This is the top cover of a walking toy spider, and it gives the toy its character: head, fangs, eyes and a round abdomen. A blue lamp inside must show through it.

Heights are from the cross-shaft axis, x towards the tail. It meets the lower cover at height 4.5, on an outline 45 mm wide at the head and 56 mm at the abdomen. That cover offers 2.4 mm holes at (-24, ±18.8). The chassis has another at x = 50, its mouth at height 16, and a deck under the head whose top is at 13. Four 4 mm posts leave sideways at x = ±8, height 13. At the nose, a switch 1.4 mm high stands on a board whose top is at 6.1. Its 1.3 mm knob slides 1.5 mm across.

Inside, the electronics reach height 33. Outside, moving pins sweep to 28.6 mm from the centreline. Children press the cover on and pull it off by hand. We need 20,000 a year.

The lamp decides the material: transparent ABS (MABS) with a smoke tint, injection moulded with a 1.3 mm wall, hides the wiring but lets the blue light through. Ordinary ABS is opaque and would hide the lamp too.

The abdomen rises to height 40.4, which clears the electronics at 33. Its half width is 27.8 mm, leaving 0.8 mm to the moving pins. Head, abdomen and fangs all narrow upward from the seam, so the shell draws straight off its core.

Three pegs hold it: two at the head and one at the tail. Their bodies are 0.04 mm under the holes, and only small ribs are crushed, so a child can press them home. Cross ribs 1.1 mm thick back up the pegs. Two more, at x = -41, end 0.3 mm above the chassis deck.

The posts and the switch pass through notches that are open at the seam. The cover therefore goes on last, straight down. At the height of the posts' axis their notches are 4.75 mm wide, 0.38 mm clear on each side. Notch flanks lean 3°, so that the mould's steel faces shut without galling.

The model, in CadQuery:

```python
"""Upper shell."""

import math
from itertools import accumulate
import cadquery as cq

DRAFT, FINE_DRAFT, SHUT_OFF = 1, 0.6, 3  # the last on notches, where steel shuts on steel
SLOPE = math.tan(math.radians(DRAFT))
SLIP = 0.04  # a peg's body under its hole
CRUSH, CRUSH_RIB, CRUSH_RIBS = 0.1, 0.3, 3  # a pressed peg's ribs: over its hole, their width and number; about 20 N a peg
LEAD, LAND = 0.3, 1.8  # lead-in chamfer, and the straight length of a moulded seat
POST_X = 8
POST_Z = 13
POST_D = 4
CASE_TOP = 11.3
DECK_Z = POST_Z
MOUNTS = [(-41, 11), (35, 12)]
TAIL_PEG_X, TAIL_SEAT, PEG_D = 50, 16, 2.4  # where the upper shell plugs in
PORT_T = 1.6
SWITCH_H = 1.4
SEAM = 4.5
WALL = 1.3
BELLY_X, BELLY_FRONT, BELLY_BACK, BELLY_HALF, BELLY_BLUNT = 14.5, 30.5, 53, 27.8, 2.75
BACK_H = 36
BACK_LEAN = -6.5
HEAD_RIM = [(-52.8, 0), (-52.3, 7), (-49.7, 13), (-48.2, 17.5), (-46.5, 21.2), (-42, 22.6), (-34, 22.7), (-21, 22.6), (-11, 21), (-4, 14), (-2, 0)]
HEAD_UPPER = [  # height, then half the outline at that height
    (SEAM, HEAD_RIM),
    (8, [(-52.7, 0), (-52.2, 7), (-49.5, 13), (-47.8, 17.2), (-46, 20.7), (-41.7, 22.2), (-34, 22.4), (-21, 22.3), (-11, 20.8), (-4.2, 13.8), (-2.2, 0)]),
    (11.5, [(-52.5, 0), (-51.9, 7), (-49.1, 12.8), (-46.6, 16.1), (-43.6, 18.3), (-40, 20), (-33.5, 21.2), (-21, 21.7), (-11, 20.3), (-4.4, 13.6), (-2.4, 0)]),
    (16, [(-52.3, 0), (-51.4, 6.8), (-48.5, 12.5), (-45.8, 15.3), (-43.1, 17.2), (-39.4, 18.4), (-33, 19.6), (-21, 20.5), (-11, 19.3), (-4.8, 13), (-2.8, 0)]),
    (22, [(-51.8, 0), (-50.9, 6.6), (-48.1, 12), (-45.6, 14.7), (-42.8, 16.3), (-39, 17), (-33, 17.8), (-21, 18.4), (-11.5, 17), (-6, 11.5), (-4, 0)]),
    (25.5, [(-50.6, 0), (-49.8, 6), (-47.4, 11), (-45.1, 13.5), (-42.4, 14.9), (-38.8, 15.6), (-33, 15.9), (-21.5, 16), (-13, 14.3), (-9, 9.5), (-8, 0)]),
    (27.5, [(-47.6, 0), (-46.9, 4.9), (-44.9, 8.9), (-43.1, 10.9), (-40.9, 12), (-38, 12.3), (-33, 12.6), (-23, 12.9), (-17.5, 11.3), (-15.6, 7.3), (-15.4, 0)]),
    (28.3, [(-42, 0), (-41.5, 3.2), (-40.3, 5.6), (-39.2, 6.9), (-37.9, 7.7), (-36.2, 8.2), (-33, 8.4), (-27, 8.5), (-23.4, 7.3), (-22.2, 4.4), (-22, 0)]),
]
FANG_Y, FANG_ROOT = 10.8, -42
FANG_UPPER = [(SEAM, -55.6, 2.8), (10, -55.3, 2.7), (14, -54.3, 2.6), (16.5, -52.6, 2.3), (18, -49.5, 1.9), (18.4, -47, 1.8)]  # height, tip, half width
EYES, EYE_BALL = [(-46.5, 4.3, 26.2), (-41.6, 10.8, 26.3), (-20, 10.8, 26.4)], 2.6
SCOOP_AT, SCOOP_SIZE, SCOOP_FRONT, SCOOP_SWEEP = (-32.5, 31, 35.3), (23, 22.2), -31.5, 0.44
HEAD_PEG = (-24, 18.8)  # joins the shell halves
RIB_T, RIB_ROOT = 1.1, 0.5  # the ribs, and the radius at their roots


def polar(origin, length, angle):
    return origin[0] + length * math.cos(math.radians(angle)), origin[1] + length * math.sin(math.radians(angle))


def bearing(a, b):
    return math.degrees(math.atan2(b[1] - a[1], b[0] - a[0]))


def turned(*profile):
    """Revolves (diameter, z) points about z."""
    points = [(0, profile[0][1]), *((d / 2, z) for d, z in profile), (0, profile[-1][1])]
    return cq.Workplane("XZ").polyline(points).close().revolve(360, (0, 0), (0, 1))


def boss(d, root, tip):
    """A drafted round boss, d across at its tip."""
    return turned((d + 2 * abs(tip - root) * math.tan(math.radians(FINE_DRAFT)), root), (d, tip))


def ribbed_peg(hole, root, tip):
    """A peg for a press fit by hand, with a lead-in: its body slips in, and only its fine ribs are crushed."""
    way, length, straight = math.copysign(1, tip - root), abs(tip - root) - LEAD, LEAD + LAND
    d = hole - SLIP
    nose = d - 2 * SLOPE * (length - straight)
    steps = [(d, 0), (d, straight), (nose, length), (nose - 2 * LEAD, length + LEAD)]
    peg = turned(*((size, root + way * z) for size, z in steps))
    crest, core = (hole + CRUSH) / 2, hole / 2 - 0.2
    steps = [(core, 0), (crest, 0), (crest, straight), (core, length)]
    angle = math.degrees(CRUSH_RIB / crest)
    rib = cq.Workplane("XZ").polyline([(r, root + way * z) for r, z in steps]).close().revolve(angle, (0, 0), (0, 1))
    for k in range(CRUSH_RIBS):
        peg = peg.union(rib.rotate((0, 0, 0), (0, 0, 1), k * 360 / CRUSH_RIBS - angle / 2))
    return peg


def block(x0, x1, y0, y1, root, tip):
    """A drafted block, x0 to x1 by y0 to y1 at its tip."""
    grow = abs(tip - root) * math.tan(math.radians(FINE_DRAFT))
    length, width = abs(x1 - x0), abs(y1 - y0)
    return (
        cq.Workplane("XY", origin=((x0 + x1) / 2, (y0 + y1) / 2, root))
        .rect(length + 2 * grow, width + 2 * grow)
        .workplane(offset=tip - root)
        .rect(length, width)
        .loft(ruled=True)
    )


PORT_TOP = SEAM + PORT_T


def shrunk(half, inset):
    """The whole outline from its half, moved inward by inset."""
    points = half + [(x, -y) for x, y in half[-2:0:-1]]
    return [polar(p, inset, bearing(points[k - 1], points[(k + 1) % len(points)]) - 90) for k, p in enumerate(points)]


def eased(levels, count=14):
    """Levels at even steps, on curves through the given ones that never overshoot them."""
    rows = [[z, *(v for p in points for v in p)] for z, points in levels]
    steps = [math.hypot(b[0] - a[0], b[1] - a[1]) for a, b in zip(rows, rows[1:])]
    rates = [[(v - u) / h for u, v in zip(a, b)] for a, b, h in zip(rows, rows[1:], steps)]
    slopes = [rates[0], *([2 * p * q / (p + q) if p * q > 0 else 0 for p, q in zip(a, b)] for a, b in zip(rates, rates[1:])), [r / (2 if k == 0 else 1) for k, r in enumerate(rates[-1])]]
    out = []
    for i in range(count):
        s, k = i * sum(steps) / (count - 1), 0
        while k < len(steps) - 1 and s > steps[k]:
            s, k = s - steps[k], k + 1
        t, h = s / steps[k], steps[k]
        row = [(1 + 2 * t) * (1 - t) ** 2 * a + t * (1 - t) ** 2 * h * p + t * t * (3 - 2 * t) * b + t * t * (t - 1) * h * q for a, b, p, q in zip(rows[k], rows[k + 1], slopes[k], slopes[k + 1])]
        out.append((round(row[0], 6), list(zip(row[1::2], row[2::2]))))
    return out


def contour(points, z, pace):
    """A closed curve through the points, paced like the outline pace."""
    marks = [0, *accumulate(math.dist(a, b) for a, b in zip(pace, pace[1:] + pace[:1]))]
    curve = cq.Edge.makeSpline([cq.Vector(x, y, z) for x, y in points], periodic=True, parameters=marks)
    return cq.Wire.assembleEdges([curve])


def lofted(levels, pace):
    return cq.Solid.makeLoft([contour(points, z, pace) for z, points in levels])


def sunk(z, rim, top, inset):
    """The height of a level once the crown is lowered by inset."""
    return rim + (z - rim) * (1 - inset / abs(top - rim))


def head(levels, inset):
    rim, top = levels[0][0], levels[-1][0]
    return lofted(eased([(sunk(z, rim, top, inset), shrunk(half, inset)) for z, half in levels], 18), shrunk(HEAD_RIM, 0))


def belly_outline(inset, size=1.0, lean=0.0, draft=0.0):
    points = []
    for k in range(24):
        c, s = polar((0, 0), 1, 15 * k)
        power, reach = (BELLY_BLUNT, BELLY_FRONT) if c < 0 else (2, BELLY_BACK)
        r = size / (abs(c) ** power + abs(s) ** power) ** (1 / power)
        points.append((BELLY_X + lean + r * c * (reach - inset - draft), r * s * (BELLY_HALF - inset - draft)))
    return points


def belly(rim, top, full, lean, inset):
    """Half of the abdomen, from its rim to its top; full is 2 for an elliptic profile, more for a squarer one."""
    levels = []
    for k in range(15):
        c, s = polar((0, 0), 1, k * (86 if full == 2 else 68) / 14)
        r = 1 / (c**full + s**full) ** (1 / full)
        z = sunk(rim + r * s * (top - rim), rim, top, inset)
        levels.append((z, belly_outline(inset, r * c, lean * (r * s) ** 2, SLOPE * abs(z - rim))))
    return lofted(levels, belly_outline(0))


def fang(rows, inset):
    rim, top = rows[0][0], rows[-1][0]

    def outline(tip, half):
        tip, half = tip + inset, max(half - inset, 0.6)
        middle = (tip + half + FANG_ROOT) / 2
        return shrunk([(tip, 0), (tip + 0.3 * half, 0.71 * half), (tip + 1.05 * half, 0.97 * half), (middle, half), (FANG_ROOT + inset, 0.9 * half), (FANG_ROOT + inset + half, 0)], 0)

    return lofted(eased([(sunk(z, rim, top, inset), outline(tip, half)) for z, tip, half in rows], 12), outline(*rows[2][1:]))


def scoop(side, inset):
    """The hollow beside the crown, behind the front eyes."""
    a, b = SCOOP_SIZE[0] + inset, SCOOP_SIZE[1] + inset
    front = cq.Plane(origin=(SCOOP_FRONT - inset, 0, SEAM + BACK_H / 2), normal=(1, side * SCOOP_SWEEP, 0.1))
    return (
        cq.Workplane("XY", origin=(SCOOP_AT[0], side * SCOOP_AT[1], SCOOP_AT[2]))
        .moveTo(a, 0)
        .ellipseArc(a, b, 0, 180)
        .close()
        .revolve(360, (0, 0), (1, 0))
        .intersect(cq.Workplane(front).rect(200, 200).extrude(200))
    )


def upper_skin(inset=0.0):
    """The upper half as one solid; with an inset, the room that far inside it."""
    skin = cq.Workplane(obj=head(HEAD_UPPER, inset))
    for s in (-1, 1):
        skin = skin.cut(scoop(s, inset))
    skin = skin.union(belly(SEAM, SEAM + BACK_H, 2, BACK_LEAN, inset))
    for y in (-FANG_Y, FANG_Y):
        skin = skin.union(fang(FANG_UPPER, inset).moved(cq.Location((0, y, 0))))
    if not inset:
        for x, y, z in EYES:
            for s in (-1, 1):
                skin = skin.union(cq.Workplane(cq.Plane((x, s * y, z), (0, 0, -1), (0, -1, 0))).sphere(EYE_BALL))
    return skin


def notch(plane, width, tip, rim, reach, corner):
    """A drafted notch from the seam, with round corners at its tip, pushed through the wall."""
    flare = abs(rim - tip) * math.tan(math.radians(SHUT_OFF))
    left, right = (-width / 2 - flare, rim), (width / 2 + flare, rim)
    outline = cq.Sketch().polygon([left, right, (width / 2, tip), (-width / 2, tip), left]).vertices(">Y").fillet(corner)
    return cq.Workplane(plane).placeSketch(outline).extrude(reach)


def side_planes(x):
    return [cq.Plane((x, s * 17, 0), (-s, 0, 0), (0, s, 0)) for s in (-1, 1)]


FRONT_PLANE = cq.Plane((-49, 0, 0), (0, -1, 0), (-1, 0, 0))


def upper_notches():
    posts = [notch(plane, POST_D + 0.5, POST_Z + POST_D / 2 + 0.4, SEAM - 1, 14, 2) for x in (-POST_X, POST_X) for plane in side_planes(x)]
    return [*posts, notch(FRONT_PLANE, 5.2, PORT_TOP + SWITCH_H + 0.1, SEAM - 1, 6, 0.7)]


def rib_roots(shell, *places):
    """The edges along which the cross ribs at these x meet the wall."""
    skin = shell.faces().sort(lambda f: f.Area())[-4:]  # head and abdomen, inside and outside
    return skin.edges().filter(
        lambda e: e.Length() > 2 * RIB_T and any(all(abs(e.positionAt(t).x - x) < RIB_T for t in (0, 0.5, 1)) for x in places)
    )


roof = SEAM + BACK_H
shell = upper_skin().cut(upper_skin(WALL))

ribs = boss(3.6, roof, TAIL_SEAT).translate((TAIL_PEG_X, 0, 0))
ribs = ribs.union(block(TAIL_PEG_X - RIB_T / 2, TAIL_PEG_X + RIB_T / 2, -BELLY_HALF, BELLY_HALF, roof, TAIL_SEAT + 1))
for s in (-1, 1):
    x, y = HEAD_PEG[0], s * HEAD_PEG[1]
    ribs = ribs.union(boss(3.2, roof, SEAM).translate((x, y, 0)))
    ribs = ribs.union(block(x - RIB_T / 2, x + RIB_T / 2, y, y + s * 6, roof, SEAM + 1.5))
    ribs = ribs.union(block(MOUNTS[0][0] - RIB_T / 2, MOUNTS[0][0] + RIB_T / 2, s * 7, s * BELLY_HALF, roof, DECK_Z + 0.3))
shell = shell.union(ribs.intersect(upper_skin(WALL / 2)))
shell = rib_roots(shell, MOUNTS[0][0], TAIL_PEG_X).fillet(RIB_ROOT)

for s in (-1, 1):
    shell = shell.union(ribbed_peg(PEG_D, SEAM, SEAM - 3).translate((HEAD_PEG[0], s * HEAD_PEG[1], 0)))
shell = shell.union(ribbed_peg(PEG_D, TAIL_SEAT, CASE_TOP + 0.5).translate((TAIL_PEG_X, 0, 0)))
for tool in upper_notches():
    shell = shell.cut(tool)

result = shell
```
